A small gear motor pans the robot's camera through a pair of spur gears. The wheel exists; please design its driver.

The wheel is of bare aluminium, with 60 teeth of module 1 at 20°, 8 mm wide. It has to turn at a third of the motor's speed, and the axes are 40 mm apart. Datum: the upper edge of the wheel's teeth, counted downward. The motor's shaft comes from above, is 6 mm thick with a flat 2.5 mm from its axis, and ends at 14.5 mm. The wheel's own hub, 34 mm across, fills the room below its teeth. A Hall switch, 5 mm thick, stands upright beside that hub, 15 mm from the motor's shaft axis, and begins 9.5 mm down.

The motor turns at 35 rpm and gives 0.7 N m, with 1.4 N m at peak. It reverses often. There is no oil bath, and the gears are reached only when the head is open. 120 a year.

A third of the speed from 60 teeth means 20, and 20 + 60 teeth of module 1 give the 40 mm between the axes. The peak force on a tooth is 1.4 / 0.010 = 140 N, about 55 MPa at the root over 8 mm.

The wheel is aluminium, and a driver of the same metal would tend to gall on it without oil. I take brass C360, which runs better against it and cuts cleanly. Dry, it would still wear the soft wheel, so the teeth are greased at assembly, and again whenever the head is open. The blank is turned and the teeth hobbed.

Under the teeth a 14 mm hub, 6.5 mm long, reaches to the shaft's end. It carries an M3 set screw that presses on the shaft's flat, so reversing cannot turn the pinion on the shaft, and the screw needs no hole through a tooth. Thread locker keeps it from working loose as the motor reverses. The hub passes the Hall switch with 15 − 2.5 − 7 = 5.5 mm to spare.

CAD program (OpenSCAD, mm):

```openscad
// Pan pinion.

$fn = 96;

MODULE = 1;
PINION_TEETH = 20;
GEAR_W = 8;
GEAR_DROP = 6.5;

PINION_HUB = [14, 6.5];  // diameter, length
PINION_BORE = 6;
SET_SCREW = 3;
SET_SCREW_Z = GEAR_DROP + GEAR_W + 3.5;
BACKLASH = 0.08;

FLANK_STEPS = 12;
eps = 0.01;


// Points of the arc from a through b to c.
function arc(a, b, c) =
    let (
        u = b - a,
        v = c - a,
        centre = a + [v.y * (u * u) - u.y * (v * v), u.x * (v * v) - v.x * (u * u)] / (2 * cross(u, v)),
        from = a - centre,
        to = c - centre,
        start = atan2(from.y, from.x),
        sweep = atan2(cross(from, to), from * to)
    )
    [for (i = [0 : FLANK_STEPS])
        let (t = start + sweep * i / FLANK_STEPS)
        centre + norm(from) * [cos(t), sin(t)]];

// Involute function, in degrees.
function inv(a) = tan(a) * 180 / PI - a;


// Involute teeth at 20 degrees.
module spur(teeth) {
    pitch = MODULE * teeth / 2;
    angle = 20;
    base = pitch * cos(angle);
    root = pitch - 1.25 * MODULE;
    tip = pitch + MODULE;
    half_tooth = (PI * MODULE / 2 - BACKLASH) / 2 / pitch * 180 / PI;

    function flank(r, side, k) =
        let (
            roll = acos(min(base / r, 1)),
            a = 360 * k / teeth + side * (half_tooth + inv(angle) - inv(roll))
        )
        r * [cos(a), sin(a)];

    polygon([
        for (k = [0 : teeth - 1])
            each concat(
                arc(flank(root, -1, k), flank(pitch, -1, k), flank(tip, -1, k)),
                arc(flank(tip, 1, k), flank(pitch, 1, k), flank(root, 1, k))
            )
    ]);
}


// Heights count down from z = 0, which lies 6.5 mm above the upper edge of the wheel's teeth.
module geared(teeth, bore, hub, screw) {
    low = -GEAR_DROP - GEAR_W;

    difference() {
        union() {
            translate([0, 0, low])
                linear_extrude(GEAR_W)
                    spur(teeth);
            translate([0, 0, low - hub[1]])
                cylinder(d = hub[0], h = hub[1] + GEAR_W / 2);
        }

        // bore
        translate([0, 0, low - hub[1] - eps])
            cylinder(d = bore, h = hub[1] + GEAR_W + 2 * eps);

        // set screw, through one side of the hub
        translate([0, 0, -SET_SCREW_Z])
            rotate([0, 90, 0])
                cylinder(d = screw, h = hub[0] / 2 + 1);
    }
}


geared(PINION_TEETH, PINION_BORE, PINION_HUB, SET_SCREW);
```
